A coin cell 16 mm across lies above a caliper's circuit board, and its can must be connected from the side with about 1.8 N, which also seats the cell against stops opposite. From the cell's centre and the board's top, the can's straight rim stands at 8 mm radius, between 1.95 and 4.35 mm up; the bay's wall has a slot 4 mm wide there, out to 9.7 mm radius and 4.55 mm high, and outside it the part can be soldered to the board, where a plastic post leaves 0.2 mm above it. Each of the 100,000 calipers a year takes one, and users push new cells in from above.

The force is sideways but the solder joint is flat, so the strip turns upright between them. A foot 2.2 mm long lies on the board outside the bay. From it a slightly raised heel leads into the slot, and a leaning upright touches the rim about 3.1 mm up. The top bends away from the cell, which lets a new cell slide down past it.

Spring steel 0.1 × 3 mm is thin enough to flex in this height. At 1.8 N, with a lever of 2.9 mm, the upright's foot carries about 1,050 MPa. That is high, and I accept a small set when the first cell goes in; the raised heel also flexes and shares the movement.

It comes from a progressive die, bent further than drawn to give the force, then is nickel plated for soldering and contact and baked.

CAD program (OpenSCAD, mm):

```openscad
// Plus contact.

$fn = 96;

BEND_RATIO = 6;  // inside radius over thickness
CONTACT_W = 3;
CLIP_T = 0.1;
CLIP_PATH = [[-12.4, 0], [-10.2, 0], [-8.7, 0.2], [-7.9, 3.3], [-8.9, 4.2]];

// Direction of the segment from a to b, in degrees
function heading(a, b) = atan2(b.y - a.y, b.x - a.x);

// Unit vector to the left of a heading
function left(angle) = [-sin(angle), cos(angle)];

// Arc round the corner b of a left-hand bend, d to the left of the middle line
function bend(a, b, c, r, d) =
    let (
        start = heading(a, b),
        end = heading(b, c),
        centre = b + r / cos((end - start) / 2) * left((start + end) / 2),
        steps = ceil((end - start) / 360 * $fn)
    )
    [for (i = [0:steps]) centre - (r - d) * left(start + (end - start) * i / steps)];

// Line that runs d to the left of the filleted middle line
function side(points, r, d) =
    let (n = len(points) - 1)
    [
        points[0] + d * left(heading(points[0], points[1])),
        for (i = [1:n - 1]) each bend(points[i - 1], points[i], points[i + 1], r, d),
        points[n] + d * left(heading(points[n - 1], points[n]))
    ];

function reverse(list) = [for (i = [len(list) - 1:-1:0]) list[i]];

// Bent strip whose path, in x and z, gives the underside before bending
module strip(path, thickness, width) {
    points = [for (p = path) p + [0, thickness / 2]];
    middle_r = (BEND_RATIO + 0.5) * thickness;

    rotate([90, 0, 0])
        linear_extrude(height = width, center = true)
            polygon(concat(
                side(points, middle_r, -thickness / 2),
                reverse(side(points, middle_r, thickness / 2))
            ));
}

strip(CLIP_PATH, CLIP_T, CONTACT_W);
```
